An electromagnetic brake needs its coil wound outside the magnet body and then put in as one unit. This part carries the winding.
- The body has a ring-shaped pocket, open at the front: 18 mm inside, 26.2 mm outside and 16.5 mm deep.
- A slot through the pocket's outer wall, 3.2 mm wide and 9 mm deep from the front, lets the coil's two leads out.
- The winding is 1,300 turns of 0.15 mm enamelled wire, about 0.17 mm overall.
- It runs on 24 V DC and gets as warm as 100 °C.
- The wire must stay insulated from the steel body, and nothing may stand out of the pocket.
- 4,000 pieces a year.

The winding takes 1,300 × 0.17² = 37.6 mm² if it is laid square, and the pocket is only 4.1 mm wide. Every tenth of wall costs turns, so I want a thin insulating moulding. Glass-filled PBT stays stiff at 100 °C and fills such walls.

The spool is 16.2 mm long, 0.3 mm less than the pocket. Its flanges are 0.8 mm thick and 25.9 mm across. The tube is 20.2 mm outside. That leaves a winding space 14.6 mm long; filled to 25.6 mm across, it holds 39.4 mm², just enough.

The bore is 18.2 mm at its narrow end, for 0.1 mm of play round the pole, and opens by 0.6° a side so that the core pin draws out. The tube's wall is thus 1.0 mm at one end and 0.8 mm at the other. Two jaws of the mould form the winding space. Both leads leave it between the flanges, straight into the body's slot, so the flanges need no notch.

The part in CadQuery (millimetres):

```python
"""Brake spool."""

import math
import cadquery as cq

DRAFT = 0.6
BOBBIN_WALL = 0.8
SPOOL_L = 16.2
SPOOL_D = 25.9
SPOOL_BORE = 18.2
SPOOL_TUBE_D = 20.2


def lean(length):
    """What the draft takes off one side over this length."""
    return length * math.tan(math.radians(DRAFT))


spool = (
    cq.Workplane("XZ")
    .polyline([
        (SPOOL_BORE / 2 + lean(SPOOL_L), 0),
        (SPOOL_D / 2, 0),
        (SPOOL_D / 2, SPOOL_L),
        (SPOOL_BORE / 2, SPOOL_L),
    ])
    .close()
    .revolve(360, (0, 0, 0), (0, 1, 0))
)
groove = (
    cq.Workplane("XY", origin=(0, 0, BOBBIN_WALL))
    .circle((SPOOL_D + 1) / 2)
    .circle(SPOOL_TUBE_D / 2)
    .extrude(SPOOL_L - 2 * BOBBIN_WALL)
)

result = spool.cut(groove)
```
